This is the fixed foot of a floor-mounted robot arm of about 164 kg. Heights count from the floor, positions from the vertical turning axis.

- Floor: four M16 bolts on a 290 mm square, and two 10 mm dowels, 165 mm ahead of the axis and 112 mm to each side.
- The turning reducer's fixed face, 150 mm across, sits at height 92. Nine M10 x 35 screws come from below on a 120 mm circle. A 58 mm tube flange passes through the middle. The reducer's old grease leaves through an 8 mm way in this face, 20 mm ahead of the axis and 63 mm to the left, and must get out at the drum's side.
- The reducer's 200 mm case turns above that face; the turret's underside is at 152. Only its stop lug hangs lower, to 127, and sweeps round 173 to 194 mm from the axis.
- Behind the axis: a 170 x 112 mm connector plate, upright, its centre at height 61, and three backup cells.
- A stop with a 40 x 112 mm foot stands 194 mm behind the axis, its underside at 80, on two M12 screws. It must come out sideways with the turret in place.
- Loads: 1.2 kN m about the axis, 1.4 kN m tilting, and 19 kN sideways on the stop at height 138.
- Coolant and chips around it; 400 a year.

The base has to join the floor bolts, a reducer face 92 mm up and a box for plugs and cells, all closed against coolant. One cored sand casting in iron can do this, and weight does no harm in a part that stands still.

A drum 344 mm across, with walls of 7 to 8 mm, surrounds the turning case. Inside it a 14 mm web carries a hub that is 18 mm thick under the screw heads, which leaves the M10 x 35 screws 17 mm of thread. Their friction holds about 9 × 45 kN × 0.15 × 0.06 m = 3.6 kN m, three times the drive's peak.

Four gusseted feet, 22 mm thick, reach out to the bolts. The box grows from the drum's back. A solid beam crosses its roof, with a milled groove open to one side, so the stop slides out from under the turret. The underside is open for the core and for wiring, and is recessed for a plate.

Between the drum's rim at 148 and the turret at 152 there is a 4 mm gap all round, and coolant gets in there. On a web without a drain it would rise above the 4 mm lip of the reducer's seat, and seep past a dry face to the plugs. So two 10 mm holes lead out through the drum's front wall, 30 mm to each side of the middle. They are centred at height 96 and open 1 mm under the web's top at 92, because a hole level with it would leave a dam wherever the cast web comes out low. The reducer goes in with a bead of sealant round its rim. The bead lies on the wall of the recess, not on the face, whose friction holds the torque, and it is thin, as the case turns close above.

The part in CadQuery (millimetres):

```python
"""Base."""

import math
import cadquery as cq

DRAFT, STOCK, PRINT = 1.5, 2.5, 35  # of sand castings: degrees, machining stock, length of a core print
TAPER = math.tan(math.radians(DRAFT))
LEAD_IN, SPOT_DEPTH = 0.5, 2
PITCH = {3: 0.5, 4: 0.7, 5: 0.8, 6: 1, 12: 1.75}
TAP_DRILL = {3: 2.5, 4: 3.3, 5: 4.2, 6: 5, 12: 10.2}
CLEAR = {10: 11, 16: 18}  # ISO 273 medium, except M16, for which that gives 17.5
DRILL_POINT = 140
CORD = 2
GLAND_DEPTH = 1.5
FOUR, SIX = (45, 135, 225, 315), (30, 90, 150, 210, 270, 330)
CLUSTERS = tuple(c + a for c in (0, 120, 240) for a in (-19, 0, 19))
J1_CASE_Z, J1_LENGTH = 152, 60
J1_OUTPUT, J1_OUTPUT_CIRCLE, J1_OUTPUT_SCREW = 150, 120, 10
J1_TUBE = 58  # flange of the cable tube
J1_GREASE_WAY = (20, 63)  # its place on the link's seat
OUTPUT_RECESS = 4
WAY_BORE, WAY_RING = 8, 9  # of the grease ways through the reducers, and their O-rings
PLUG_LENGTH = 12


def ring(circle, angles):
    return [(circle / 2 * math.cos(math.radians(a)), circle / 2 * math.sin(math.radians(a))) for a in angles]


def both(points):
    """The points and their images in the first axis, in order round the outline."""
    return [*points, *((u, -v) for u, v in reversed(points) if v)]


def oblong(u0, u1, v0, v1, r):
    return [(u0, v0, r), (u1, v0, r), (u1, v1, r), (u0, v1, r)]


def at_x(x):
    return cq.Plane((x, 0, 0), (0, 1, 0), (1, 0, 0))


def at_y(y):
    return cq.Plane((0, y, 0), (1, 0, 0), (0, -1, 0))


def at_z(z):
    return cq.Plane((0, 0, z), (1, 0, 0), (0, 0, 1))


def flipped(plane):
    """The far side of a face; its second axis runs the other way."""
    return cq.Plane(plane.origin, plane.xDir, plane.zDir * -1)


def offset(plane, distance):
    return cq.Plane(plane.origin + plane.zDir * distance, plane.xDir, plane.zDir)


def rounded(plane, corners, inset=0.0):
    """The outline of a polygon with round corners (u, v, r), moved in by inset."""
    if sum(a[0] * b[1] - a[1] * b[0] for a, b in zip(corners, corners[1:] + corners[:1])) < 0:
        corners = corners[::-1]
    arcs = []
    for before, (u, v, r), after in zip(corners[-1:] + corners[:-1], corners, corners[1:] + corners[:1]):
        a = cq.Vector(u - before[0], v - before[1]).normalized()
        b = cq.Vector(after[0] - u, after[1] - v).normalized()
        side = math.copysign(1, a.cross(b).z)
        r = side * max(r - side * inset, min(r, 2))
        centre = cq.Vector(u, v) + cq.Vector(-a.y - b.y, a.x + b.x) * ((r + inset) / (1 + a.dot(b)))
        arcs.append([(centre.x + d.y * r, centre.y - d.x * r) for d in (a, (a + b).normalized(), b)])
    outline = cq.Workplane(plane).moveTo(*arcs[0][0])
    for (_, middle, end), following in zip(arcs, arcs[1:] + arcs[:1]):
        outline = outline.threePointArc(middle, end).lineTo(*following[0])
    return outline.close()


def drafted(plane, outline, height, draft=DRAFT):
    """The outline on the plane, narrowing by its draft up to the height."""
    lean = height * math.tan(math.radians(draft))
    sections = [rounded(plane, outline).val(), rounded(offset(plane, height), outline, lean).val()]
    faces = []
    for face in cq.Solid.makeLoft(sections, True).Faces():
        # a side between straight edges is flat
        flat = all(e.geomType() != "CIRCLE" for e in face.Edges())
        faces.append(cq.Face.makeFromWires(face.outerWire()) if flat else face)
    return cq.Workplane(obj=cq.Solid.makeSolid(cq.Shell.makeShell(faces)).fix())


def standing(outline, top):
    """A part of the base, which has that outline on the floor."""
    return drafted(at_z(0), outline, top)


def turned(profile):
    """A profile of (radius, height) revolved about the z axis."""
    return cq.Workplane("XZ").polyline(profile).close().revolve(360, (0, 0, 0), (0, 1, 0))


def discs(plane, at, d, height):
    return cq.Workplane(plane).pushPoints(at).circle(d / 2).extrude(height)


def drilled(plane, at, d, depth, thread=0, sink=()):
    """Holes in a face, whose normal points out of the metal; sink is the diameter and height of a counterbore above it."""
    r = d / 2
    core = TAP_DRILL[d] / 2 if thread else r
    step = [(r, -thread), (core, -thread)] if thread else []
    mouth = [(0, sink[1]), (sink[0] / 2, sink[1]), (sink[0] / 2, 0)] if sink else [(0, 0)]
    point = core / math.tan(math.radians(DRILL_POINT / 2))
    tool = turned([*mouth, (r, 0), *step, (core, -depth), (0, -depth - point)]).val()
    return cq.Workplane(plane).pushPoints(at).eachpoint(lambda loc: tool.moved(loc), True)


def tapped(plane, at, d, thread):
    return drilled(plane, at, d, thread + 2.5 * PITCH[d], thread)


DRUM_R, DRUM_TOP, BASE_WALL = 172, 148, 7
FOOT = [(46, 120, 5), (146, 52, 5), (178, 104, 6), (178, 158, 6), (160, 176, 6), (114, 176, 20), (46, 172, 5)]
FOOT_TOP, GUSSET_TOP, GUSSET_Y, GUSSET_ROOT = 22, 125, 161, 74
GUSSET = [(82, 135, 1), (97, 52, 70), (140, FOOT_TOP, 12), (200, FOOT_TOP, 1), (200, 135, 1)]  # the hollow above each foot
RIB_ANGLE, RIB_THICK = 28.5, 11
RIB = [(160, -5), (193.5, -5), (193, 10), (170, 90), (160, 90)]
SIDE_PAD, PAD_TOP = oblong(38, 66, 160, 179, 3), 40
FRONT_PADS = [(oblong(160, 179, -11, 11, 3), 38), (oblong(140, 180, 52, 76, 3), 18), ([(150, -60, 3), (168, -56, 8), (177, 0, 150), (168, 56, 8), (150, 60, 3)], 16)]
BOX_REAR, BOX_HALF, BOX_TOP = -283, 88, 119
BOX_BOSS = (-272, 63, 5, 6)  # x, z, radius, height
FLOOR_SQUARE, FLOOR_SPOT, FLOOR_DOWEL = 290, 32, (165, 112)
DECK_TOP = J1_CASE_Z - J1_LENGTH
DECK_WALL, DECK_WEB, DECK_BOSS_R = 18, (78, 92), 82
BOTTOM_RECESS = 326
BOTTOM_DEPTH = 7
BOTTOM_OPENING = 298
BOTTOM_LEDGE = 20
PLATE_Z = 61
BOX_OPENING = oblong(-73, 73, -44, 44, 8)
BATTERY_X = -253
BATTERY_OPENING = oblong(BATTERY_X - 17, BATTERY_X + 20, -54, -12, 6)
J1_STOP_X, STOP_FLOOR, STOP_FOOT, STOP_HOLES = -194, 80, (40, 112, 16), both([(-5, 42)])
STOP_GROOVE = oblong(-STOP_FOOT[0] / 2 - 0.5, STOP_FOOT[0] / 2 + 0.5, -STOP_FOOT[1] / 2 - 11, BOX_HALF + 15, 11)
STOP_BEAM = oblong(-222, -150, 71, BOX_TOP, 5)  # under the box's roof
(DRAIN_X, DRAIN_Y), DRAIN_Z, DRAIN_FACE, DRAIN_RIB = J1_GREASE_WAY, 83, 166, 24  # J1's grease outlet, under the reducer
BASE_TOP = at_z(DECK_TOP)  # the wall of the recess round it gets a thin bead of sealant
BASE_FLOOR = flipped(at_z(0))
BASE_REAR = cq.Plane((BOX_REAR, 0, PLATE_Z), (0, -1, 0), (-1, 0, 0))
BASE_BRACKET = cq.Plane((-100, 7, 62), (1, 0, 0), (0, 0, -1))
BRACKET_BOSS = oblong(-36, 14, 15, 41, 5)
BATTERY_SCREWS = both([(BATTERY_X, 63)])
HOLDER_SCREWS = [(BATTERY_X - 8, -4), (BATTERY_X + 8, -4)]
J1_STOP_FACE = cq.Plane((J1_STOP_X, 0, STOP_FLOOR), (1, 0, 0), (0, 0, 1))
J1_DRAIN_FACE = flipped(at_y(DRAIN_FACE))
FLOOR_HOLES = ring(FLOOR_SQUARE * math.sqrt(2), FOUR)
OUTPUT_HOLES = ring(J1_OUTPUT_CIRCLE, CLUSTERS)


def foot():
    return (
        standing(FOOT, GUSSET_TOP).faces(">Z").edges().fillet(2)
        .cut(rounded(at_y(0), GUSSET).extrude(-200))
        .cut(drafted(at_z(FOOT_TOP), oblong(GUSSET_ROOT, 220, 0, GUSSET_Y, 4), GUSSET_TOP + 1 - FOOT_TOP, -DRAFT))
    )


def base_body():
    drum = turned([(0, 0), (DRUM_R, 0), (DRUM_R - DRUM_TOP * TAPER, DRUM_TOP), (0, DRUM_TOP)])
    body = drum.faces(">Z").edges().fillet(2)
    box = standing(oblong(BOX_REAR - 30, -100, -BOX_HALF - 2, BOX_HALF + 2, 6), BOX_TOP)
    body = body.union(box.cut(cq.Workplane(at_x(BOX_REAR)).rect(400, 400).extrude(-40)))

    side_pad = standing(SIDE_PAD, PAD_TOP).faces(">Z").edges().fillet(1.5)
    rib = (
        cq.Workplane(at_y(RIB_THICK)).polyline(RIB).close().extrude(2 * RIB_THICK)
        .intersect(standing(oblong(150, 200, -RIB_THICK / 2 - 1, RIB_THICK / 2 + 1, 3), 100))
        .rotate((0, 0, 0), (0, 0, 1), RIB_ANGLE)
    )
    quarter = [foot(), side_pad]
    for solid in [*quarter, *(s.mirror("YZ") for s in quarter), rib]:
        body = body.union(solid).union(solid.mirror("XZ"))

    for outline, top in FRONT_PADS:
        body = body.union(standing(outline, top).faces(">Z").edges().fillet(1.5))
    x, z, r, height = BOX_BOSS
    boss = drafted(at_y(-BOX_HALF + 2), oblong(x - 2 * r, x + r, z - r, z + r, r - 0.5), height + 2)
    return body.union(boss.faces("<Y").edges().fillet(2))


def base_room():
    inside, under, hole = DRUM_R - BASE_WALL, DECK_TOP - DECK_WALL - SPOT_DEPTH, J1_TUBE / 2 + 1 - STOCK
    room = turned([
        (0, -PRINT), (BOTTOM_OPENING / 2, -PRINT), (BOTTOM_OPENING / 2, BOTTOM_LEDGE), (inside - 1, BOTTOM_LEDGE + 6),
        (inside - 2, DECK_WEB[0] - 5), (inside - 7, DECK_WEB[0]),
        (DECK_BOSS_R, DECK_WEB[0]), (DECK_BOSS_R - 8, under), (hole, under), (hole, DECK_TOP + OUTPUT_RECESS), (DECK_BOSS_R, DECK_TOP + OUTPUT_RECESS),
        (DECK_BOSS_R + 7, DECK_WEB[1]), (inside - 8, DECK_WEB[1]), (inside - 3, DECK_WEB[1] + 5),
        (inside - 5, DRUM_TOP + PRINT), (0, DRUM_TOP + PRINT),
    ])
    half = BOX_HALF - BASE_WALL
    box = (
        rounded(at_x(BOX_REAR + 13), oblong(-half, half, 9, BOX_TOP - BASE_WALL, 8)).extrude(-120 - BOX_REAR - 13)
        .cut(cq.Workplane("XY").circle(DRUM_R - 2).extrude(BOX_TOP))
        .cut(discs(at_z(BOX_TOP), BATTERY_SCREWS, 14, -14))
        .cut(discs(at_z(BOX_TOP), HOLDER_SCREWS, 12, -12))
        .cut(discs(J1_STOP_FACE, STOP_HOLES, 26, -33))
        .cut(rounded(at_y(BOX_HALF), STOP_BEAM).extrude(2 * BOX_HALF))
    )
    return (
        room.union(box)
        .union(rounded(offset(BASE_REAR, -20), BOX_OPENING).extrude(20 + PRINT))
        .union(rounded(at_x(-190), oblong(-68, 68, BOTTOM_LEDGE + 1, DECK_WEB[0] - 7, 12)).extrude(70))
        .cut(rounded(BASE_BRACKET, BRACKET_BOSS).extrude(-22))
        .cut(discs(J1_DRAIN_FACE, [(DRAIN_X, -DRAIN_Z)], DRAIN_RIB, -(DRAIN_FACE - DRAIN_Y + 10)))
    )


base = (
    base_body()
    .cut(base_room())
    .cut(rounded(at_z(BOX_TOP), BATTERY_OPENING).extrude(-BASE_WALL - 1))
    .cut(rounded(J1_STOP_FACE, STOP_GROOVE).extrude(BOX_TOP - STOP_FLOOR))
)

# from below
base = (
    base
    .cut(cq.Workplane("XY").circle(BOTTOM_RECESS / 2).extrude(BOTTOM_DEPTH))
    .cut(tapped(offset(BASE_FLOOR, -BOTTOM_DEPTH), ring(312, SIX), 4, 8.5))
    .cut(drilled(BASE_FLOOR, FLOOR_HOLES, CLEAR[16], FOOT_TOP + 2))
    .cut(drilled(BASE_FLOOR, both([FLOOR_DOWEL]), 10, 14))
    .cut(tapped(BASE_BRACKET, [(-7, 32), (7, 32)], 4, 8.5))
    .cut(tapped(BASE_BRACKET, [(-26, 32)], 5, 10))
    .cut(discs(at_z(DECK_TOP - DECK_WALL), OUTPUT_HOLES, 19, -SPOT_DEPTH))
)

# from above: the seat of the reducer's output, with a lead-in, and the screws
seat_r, seat_top = J1_OUTPUT / 2, DECK_TOP + OUTPUT_RECESS
base = (
    base
    .cut(turned([(0, DECK_TOP), (seat_r, DECK_TOP), (seat_r, seat_top - LEAD_IN), (seat_r + LEAD_IN, seat_top), (0, seat_top)]))
    .cut(cq.Workplane(BASE_TOP).circle(J1_TUBE / 2 + 1).extrude(-(DECK_WALL + SPOT_DEPTH + 1)))
    .cut(drilled(BASE_TOP, OUTPUT_HOLES, CLEAR[J1_OUTPUT_SCREW], DECK_WALL + SPOT_DEPTH + 1))
    .cut(discs(at_z(FOOT_TOP - SPOT_DEPTH), FLOOR_HOLES, FLOOR_SPOT, SPOT_DEPTH + 12))
    .cut(tapped(at_z(BOX_TOP), BATTERY_SCREWS, 4, 8))
    .cut(tapped(at_z(BOX_TOP), HOLDER_SCREWS, 3, 7))
    .cut(tapped(J1_STOP_FACE, STOP_HOLES, 12, 22))
)

# from the sides
base = base.cut(tapped(BASE_REAR, both([(-79, 50), (0, 50), (79, 50)]), 4, 9))
for face, up in ((at_y(-179), 1), (flipped(at_y(179)), -1)):
    base = base.cut(tapped(face, [(x, z) for x in (-52, 52) for z in (10 * up, 31 * up)], 6, 9))

# takes the old grease from the way through the reducer's output; an O-ring lies round it
base = base.cut(drilled(offset(BASE_TOP, -GLAND_DEPTH), [J1_GREASE_WAY], WAY_BORE, DECK_TOP - DRAIN_Z + 2, sink=(WAY_RING + 2 * CORD, GLAND_DEPTH)))

# one of a pair across a joint; at the axis's zero both take the two pins of the setting gauge
base = base.cut(drilled(flipped(at_y(DRUM_R - 3)), [(0, -138)], 5, 4))

base = base.cut(drilled(J1_DRAIN_FACE, [(DRAIN_X, -DRAIN_Z)], 12, DRAIN_FACE - DRAIN_Y - 3, PLUG_LENGTH + 3, (20, 5)))

# let coolant off the web, from 1 mm under its top
base = base.cut(drilled(at_x(DRUM_R), [(y, DECK_WEB[1] + 4) for y in (-30, 30)], 10, 20))

result = base
```
